Customers change grippers often, so the tool side of a robot's wrist must come off as one unit with its tool plate, and go back at the same angle. You design the piece that does this. Datum: the axis, and the face where it meets the wrist's sleeve, measured downward. The sleeve has a 38 mm spigot, 10.5 mm long, with a groove 4.2 mm wide and 34 mm in diameter centred at 4.5 mm. A 3 mm drive pin sticks out of the spigot at the same depth, to a radius of 27 mm. The tool plate is 48 mm across, with its seat at 23 mm. It has a 20 mm bore, four M3 screws on a 38 mm circle, and a 3 mm dowel at 19 mm radius, opposite the drive pin. Seen from below, the nearest screw lies 22.5° counterclockwise from the dowel. Loads: 7 N m, 30 N hanging, 110 N sideways. 200 a year.

It is a cup that slides up over the spigot, turned from 6061 bar. The socket is 11 mm deep, half a millimetre more than the spigot, so the collar seats on the sleeve's face and not on the spigot's end.

A slot 3.06 mm wide with a flared mouth finds the drive pin. It fixes the angle and takes the torque, about 370 N at the spigot's surface. Four M4 set screws reach into the groove, so the load hangs on a step even if one works loose. The outside is 54 mm, which lets 10 mm screws end flush.

Below, a 2 mm pilot centres the tool plate's bore, and threads and a dowel hole take the plate. A 15 mm hole runs through the middle. The last 2.5 mm are turned down to a 44 mm neck. The slot and the face holes are milled, the side threads cut in a jig.

The part in FreeCAD (millimetres):

```python
"""Tool collar. The tool's side of the coupling: it slides up over the spigot, its slot finds the pin, and four set screws lock it in the groove.
With these loosened it comes off with the tool plate and the tool."""

import math
import FreeCAD as App
import Part
from FreeCAD import Vector

LEAD = 0.5                          # lead-in chamfer
PRESS = 0.02
PILOT_PLAY, NOSE_L = 0.06, 2        # comes off every spigot; how far a short one stands out
PITCH = {2.5: 0.45, 3: 0.5, 4: 0.7, 5: 0.8, 6: 1.0}
CORE = {2.5: 2.05, 3: 2.5, 4: 3.3, 5: 4.2, 6: 5.0}
COLLAR_D, COLLAR_L, COLLAR_NECK, COLLAR_SLOT, COLLAR_PIN = 54, 23, (44, 2.5), (30, 10.5), (3, 16)   # neck: diameter, length; slot: an angle not used here (it is cut on the x axis), depth; pin: diameter, length
COLLAR_SCREW_Z, COLLAR_SCREW_ANGLE = 4.5, 20                    # four set screws; the angle counts from the slot
SPIGOT_D = 38
SPIGOT_L = 10.5
SLEEVE_BORE = 15
TOOL_PILOT = 20
TOOL_SCREW_PCD = 38
X = Vector(1, 0, 0)
Z = Vector(0, 0, 1)


def polar(r, angle):
    return r * math.cos(math.radians(angle)), r * math.sin(math.radians(angle))


def ring(d, count, start=0, z=0):
    return [Vector(*polar(d / 2, start + 360 * k / count), z) for k in range(count)]


def section(*corners):
    """The half section of a turned piece through (radius, z) or (radius, z, chamfer), in the XZ plane."""
    points = []
    for before, (r, z, *size), after in zip(corners[-1:] + corners[:-1], corners, corners[1:] + corners[:1]):
        here = Vector(r, 0, z)
        if size:
            points += [here + (Vector(p[0], 0, p[1]) - here).normalize() * size[0] for p in (before, after)]
        else:
            points.append(here)
    return Part.Face(Part.makePolygon(points + points[:1]))


def tapped(size, depth, point, direction):
    """A blind thread at its major diameter, drilled three pitches deeper."""
    return [Part.makeCylinder(size / 2, depth, point, direction),
            Part.makeCylinder(CORE[size] / 2, depth + 3 * PITCH[size], point, direction)]


TOOL_HOLES = ring(TOOL_SCREW_PCD, 4, -22.5, -COLLAR_L)
TOOL_DOWEL = Vector(-TOOL_SCREW_PCD / 2, 0, -COLLAR_L)

pilot, (neck_d, neck_l), floor, slot = (TOOL_PILOT - PILOT_PLAY) / 2, COLLAR_NECK, -SPIGOT_L - 0.5, COLLAR_PIN[0] + PILOT_PLAY
collar = section((SPIGOT_D / 2, 0, LEAD), (COLLAR_D / 2, 0, LEAD), (COLLAR_D / 2, neck_l - COLLAR_L, LEAD), (neck_d / 2, neck_l - COLLAR_L),
                 (neck_d / 2, -COLLAR_L), (pilot, -COLLAR_L), (pilot, -COLLAR_L - NOSE_L, 0.3), (SLEEVE_BORE / 2, -COLLAR_L - NOSE_L),
                 (SLEEVE_BORE / 2, floor), (SPIGOT_D / 2, floor)).revolve(Vector(0, 0, 0), Z, 360)

# slot for the pin, round at the bottom and flared at the mouth
w, bottom = slot / 2, -COLLAR_SLOT[1]
left, right = Vector(0, -w, bottom + w), Vector(0, w, bottom + w)
sides = Part.makePolygon([right, Vector(0, w, -1), Vector(0, w + 1, 0), Vector(0, w + 1, 1),
                          Vector(0, -w - 1, 1), Vector(0, -w - 1, 0), Vector(0, -w, -1), left])
end = Part.Arc(left, Vector(0, 0, bottom), right).toShape()
cuts = [Part.Face(Part.Wire(sides.Edges + [end])).extrude(X * COLLAR_D)]

# set screws, from inside the bore out through the wall
screw_start = SPIGOT_D / 2 - 0.5
for k in range(4):
    screw = Part.makeCylinder(4 / 2, COLLAR_D / 2 + 1 - screw_start, Vector(screw_start, 0, -COLLAR_SCREW_Z), X)
    screw.rotate(Vector(0, 0, 0), Z, COLLAR_SCREW_ANGLE + 90 * k)
    cuts.append(screw)

# tool screws and dowel, from below
for point in TOOL_HOLES:
    cuts += tapped(3, 9, point, Z)
cuts.append(Part.makeCylinder((3 - PRESS) / 2, 6, TOOL_DOWEL, Z))

for tool in cuts:
    collar = collar.cut(tool)

result = collar
Part.show(result)
```
